- Seals a service cover on the upper arm of a spraying robot, over the elbow joint's cables.
- Datum: centre of the opening's lower arc, x across, y up.
- Opening in the aluminium arm: a slot with round ends of 76 mm radius, whose centres are 100 mm apart.
- Cover: 3 mm steel sheet of the same form with 90 mm radius, and a round ear of 7.5 mm radius at each screw.
- Six M6 screws at (0, −87), (0, 187), (±87, 0) and (±87, 100). They are run down until the cover stands 1 mm off the arm, and thread-locked there.
- IP65, paint mist, 0 to 40 °C.
- One for each robot, 300 a year.

The trouble here is the cover. Its screws are up to 123 mm apart, and 3 mm sheet would bow between them if it had to squeeze solid rubber. Closed-cell NBR sponge yields at a much lower pressure and lets no water through.

It is 1.5 mm thick as cut. The 1 mm gap squeezes it by a third at the screws, which leaves something in hand where the sheet lifts a little between them.

The outline follows the cover, ears included, and the inside follows the opening, so the band is 14 mm wide. The 6.6 mm screw holes leave 7.7 mm of sponge toward the opening. A laser cuts it from sheet without a tool.

The part in CadQuery (millimetres):

```python
"""J3 gasket. The origin lies on the shoulder joint's axis, J2; the brief's datum, the centre of the opening's lower arc, is at (0, 905)."""

import cadquery as cq

CLEAR = {3: 3.4, 4: 4.5, 5: 5.5, 6: 6.6, 8: 9, 10: 11, 12: 13.5}  # ISO 273
SPONGE_SHEET = 1.5  # closed-cell NBR sponge, as cut, under the covers that bow between their screws; these are thread-locked, and run down to leave the gasket's gap
J3_COVER = dict(centres=(905, 1005), radius=90, window=76, screws=[(0, 818), (0, 1092), *((x, z) for x in (-87, 87) for z in (905, 1005))])


def link_plate(radius, centres, thickness):
    z0, z1 = centres
    return (
        cq.Workplane("XY")
        .center(0, (z0 + z1) / 2)
        .slot2D(z1 - z0 + 2 * radius, 2 * radius, 90)
        .extrude(thickness)
    )


def screw_discs(cover, d, thickness):
    return cq.Workplane("XY").pushPoints(cover["screws"]).circle(d / 2).extrude(thickness)


def sheet_of(cover, thickness, d):
    """A flat piece with screw holes and a window."""
    return (
        link_plate(cover["radius"], cover["centres"], thickness)
        .union(screw_discs(cover, 15, thickness))
        .cut(link_plate(cover["window"], cover["centres"], thickness))
        .cut(screw_discs(cover, d, thickness))
    )


result = sheet_of(J3_COVER, SPONGE_SHEET, CLEAR[6])
```
